Please design the mount between a drone's body and its camera rails. Each rail is a plain 10 mm round tube that passes through 18 mm holes in two aluminium hangers, 5 mm thick. The mount fills the space between hanger and rail. It should keep rotor vibration from the camera and grip the rail without any fastener.

Four mounts share a 2.5 kg payload: about 6 N each in flight and 18 N in a hard landing. The mount must stay in its hanger when the rail is pushed through or pulled. It lives outdoors, in sun and ozone. Fitting is by hand. 2,400 a year.

EPDM stands sun and ozone, and 2,400 a year pays for a small rubber mould. The part is a ring with a groove, 18 mm across and 5 mm wide, that snaps into the hanger.

Flanges of 20 mm diameter, 2.5 mm thick, hold it on both faces. They stand only 1 mm over the hole's edge, so a thumb can press one through, and their rounded outer rims help.

The bore is 9.4 mm. It stretches 0.6 mm over the rail and grips it by friction along the full 10 mm length. That leaves about 4 mm of rubber all round, so metal never touches the rail. Even the 18 N landing load spreads over 10 x 5 mm, or 0.4 MPa. How much vibration it stops is still to be tested.

The part in CadQuery (millimetres):

```python
"""Rail grommet."""

import cadquery as cq

RAIL_D = 10
HANGER_T = 5
HANGER_BORE = 18
GROMMET_R, GROMMET_FLANGE, GROMMET_SQUEEZE = 10, 2.5, 0.6

groove = (
    cq.Workplane("XY")
    .circle(GROMMET_R + 1)
    .circle(HANGER_BORE / 2)
    .extrude(HANGER_T / 2, both=True)
)

grommet = (
    cq.Workplane("XY")
    .cylinder(HANGER_T + 2 * GROMMET_FLANGE, GROMMET_R)
    .edges("%CIRCLE")
    .fillet(1.2)
    .cut(groove)
    .faces(">Z")
    .workplane(origin=(0, 0, 0))
    .hole(RAIL_D - GROMMET_SQUEEZE)
)

result = grommet
```
